- Holds four live pins, 400 V, inside a steel trunking casing and closes the casing to water (IP55).
- Lengths are from the casing's hose-side edge, depths from its middle. Bore: 28.4 x 44.4 mm.
- Pins: 3 mm round, 9 mm pitch, 4.5 behind, from 29.5 to 81.5. The first 14 mm is flattened, 5.9 mm wide, and joined to a 6 mm wire, 7.4 mm high together. They enter from the hose side.
- A cover lies behind the part, from 25 to 26.5.
- A rubber ring, 2 mm thick, seals to the casing.
- Rubber sleeves on the pins, 6.4 mm over the lips, start at 49.2 and need 5.8 mm bores.
- The next plug's open steel tip, 39 mm high inside, stops at 50.5.
- A peg, 3.2 x 8.4 x 7 mm, enters through a 3.5 x 9 mm slot in the casing's front at 39, its outer end 14 ahead, and is welded into the part by ultrasound. Round the slot, the front is sunk 1 mm over 7.5 x 13 mm, so that its inner face is 13.2 ahead.
- 150 N either way; 20,000 a year.

This is a bulkhead with live metal through it, so each pole gets its own closed tube. The cells are 7.3 x 8.2 mm, with walls of at least 1.5 mm, and open fully only towards the hose. The nose wall has 3.3 mm holes. The pins' 5.9 mm tails cannot pass them, so unplugging cannot draw the pins out.

A 2 mm plate nearly fills the casing. Behind it, a 3 mm wide seat leaves 1.6 mm for the 2 mm ring, a 20 % squeeze. The cover forms the seat's other side. Tubes 4 mm long, with 5.8 mm bores, hold the rubber sleeves.

Two 1.5 mm ribs and a socket reach forward to the peg. The ribs alone would see 150 x 15 / 136 = 17 MPa in bending at their root, which PA6-GF30 V0 bears.

It is injection moulded along the pins and parted at the plate, so no flash crosses the seal's seat. The ribs and the peg's socket need a slide from the front.

CAD program (CadQuery, mm):

```python
"""Stub carrier. A sealed bulkhead with a closed cell for each pole; the stubs go in from the dry side, their wires welded on.

x runs towards the hose from the nose wall's outer face, which is 49 from the casing's hose-side edge;
y runs along the row of poles, and z backwards from the casing's middle.
"""

from math import radians, tan
import cadquery as cq

CASE_W = 30
CASE_H = 46
CASE_T = 0.8
PLAY = 0.2
CASE_BORE = CASE_W - 2 * CASE_T, CASE_H - 2 * CASE_T
PLUG_W, PLUG_H = (size - 2 * PLAY for size in CASE_BORE)
WINDOW_X = 39
WINDOW_DEEP = 1
SLOT_R = 0.5
DRAFT = 0.5
ADAPTER_OUT = 53
ADAPTER_L = 78
GLAND_W = 3
GLAND_DEEP = 1.4
POLES, PITCH = ("L1", "L2", "L3", "N"), 9
POLE_Y = 4.5  # behind the middle
STUB_D = 3
SKIN = 1.5
END_WALL = 2
POCKET_W = 7.3
POCKET_R = 0.3
SHROUD_D, SHROUD_BORE, SHROUD_LEAD, STUB_HOLE = 8, 5.8, 0.4, 3.3
CARRIER_SHROUD = 4
PEG_L, PEG_H, PEG_DEEP, PEG_GRIP = 3.2, 8.4, 7, 3.5
WELD_BITE = 0.15
CARRIER_L = 22.5
CELL_H = 8.2
CARRIER_FLOOR = POLE_Y - STUB_D / 2 - PLAY
GLAND = PLUG_W - 2 * GLAND_DEEP, PLUG_H - 2 * GLAND_DEEP
CARRIER_X = ADAPTER_L + SKIN + CARRIER_L
BULKHEAD_X = CARRIER_L - GLAND_W - END_WALL
CARRIER_PEG = CARRIER_X - ADAPTER_OUT - WINDOW_X, 0, WINDOW_DEEP - CASE_W / 2
POLE_ROW = [(k - (len(POLES) - 1) / 2) * PITCH for k in range(len(POLES))]


def rounded_rect(w, h, r):
    return cq.Sketch().rect(w, h).vertices().fillet(r)


def drafted_section(w, h, r):
    """A rounded rectangle whose top and bottom slope away from a ridge in the middle, like the rubber ring's bore."""
    low = h / 2 - w / 2 * tan(radians(DRAFT))
    points = [(w / 2, low), (0, h / 2), (-w / 2, low), (-w / 2, -low), (0, -h / 2), (w / 2, -low)]
    return cq.Sketch().polygon(points + points[:1]).vertices("<X or >X").fillet(r)


def peg_seat(length, under, peg, steel_t):
    """Two ribs that stand on the steel, and between them a socket in which the peg bottoms."""
    x, _, z = peg
    mouth = z + PEG_DEEP - PEG_GRIP
    ribs = (
        cq.Workplane("XY", origin=(1 + length / 2, 0, under))
        .pushPoints([(0, side * (PEG_H + SKIN + PLAY) / 2) for side in (1, -1)])
        .rect(length, SKIN)
        .extrude(z + steel_t + PLAY - under, taper=DRAFT)
    )
    block = (
        cq.Workplane("XY", origin=(x, 0, under))
        .rect(PEG_L + 2 * SKIN, PEG_H + SKIN)
        .extrude(mouth - under, taper=DRAFT)
    )
    socket = (
        cq.Workplane("XY", origin=(x, 0, mouth))
        .placeSketch(rounded_rect(PEG_L - 2 * WELD_BITE, PEG_H - 2 * WELD_BITE, SLOT_R))
        .extrude(PEG_GRIP, taper=DRAFT)
    )
    return ribs.union(block).cut(socket)


def shrouds(length):
    """A tube round each pole, in which a sleeve of the joint gasket seals."""
    outer, inner, lean = SHROUD_D / 2, SHROUD_BORE / 2, length * tan(radians(DRAFT))
    tube = (
        cq.Workplane("XY")
        .polyline([(PLAY, inner - lean), (PLAY, outer), (-length, outer - lean), (-length, inner + SHROUD_LEAD),
                   (2 * SHROUD_LEAD - length, inner)])
        .close()
        .revolve(360, (0, 0, 0), (1, 0, 0))
        .val()
    )
    return (
        cq.Workplane("XY")
        .pushPoints([(0, y, POLE_Y) for y in POLE_ROW])
        .eachpoint(lambda loc: tube.moved(loc))
    )


carrier = (
    cq.Workplane("YZ", origin=(BULKHEAD_X, 0, 0))
    .placeSketch(rounded_rect(PLUG_H, PLUG_W, 1))
    .extrude(END_WALL)
)

# seat of the casing seal
seal_seat = (
    cq.Workplane("YZ", origin=(CARRIER_L, 0, 0))
    .placeSketch(drafted_section(*GLAND, 0.5).moved(cq.Location((0, 0, 0), (0, 0, 1), 90)))
    .extrude(-GLAND_W)
)
recess_h = CARRIER_FLOOR + GLAND[0] / 2 - 2 * SKIN
recess = (
    cq.Workplane("YZ", origin=(CARRIER_L, 0, SKIN - GLAND[0] / 2 + recess_h / 2))
    .placeSketch(rounded_rect(GLAND[1] - 2 * SKIN, recess_h, 1))
    .extrude(-GLAND_W)
)
carrier = carrier.union(seal_seat.cut(recess))

for wide, high in ((2 * (POLE_ROW[-1] + SKIN) + POCKET_W, CELL_H + 2 * SKIN), (PLUG_H - PLAY, SKIN)):  # body, guide ribs
    carrier = carrier.union(
        cq.Workplane("YZ", origin=(BULKHEAD_X, 0, CARRIER_FLOOR + CELL_H / 2))
        .placeSketch(rounded_rect(wide, high, 0.5))
        .extrude(-BULKHEAD_X, taper=DRAFT)
    )

carrier = carrier.union(peg_seat(BULKHEAD_X, CARRIER_FLOOR - SKIN + PLAY, CARRIER_PEG, CASE_T))
carrier = carrier.union(shrouds(CARRIER_SHROUD))

# cored out between the two ledges that stop the peg
core = (
    cq.Workplane("XY", origin=(CARRIER_PEG[0], CARRIER_PEG[1], CARRIER_PEG[2] + PEG_DEEP))
    .placeSketch(rounded_rect(PEG_L - 1, PEG_H - 2 * SKIN, SLOT_R))
    .extrude(CARRIER_FLOOR - SKIN - CARRIER_PEG[2] - PEG_DEEP, taper=DRAFT)
)
carrier = carrier.cut(core)

for y in POLE_ROW:
    cell = (
        cq.Workplane("YZ", origin=(CARRIER_L, y, CARRIER_FLOOR + CELL_H / 2))
        .placeSketch(rounded_rect(POCKET_W, CELL_H, POCKET_R))
        .extrude(SKIN - CARRIER_L, taper=DRAFT)
    )
    stub_hole = cq.Workplane("YZ", origin=(0, y, POLE_Y)).circle(STUB_HOLE / 2).extrude(SKIN)
    carrier = carrier.cut(cell).cut(stub_hole)

result = carrier
```
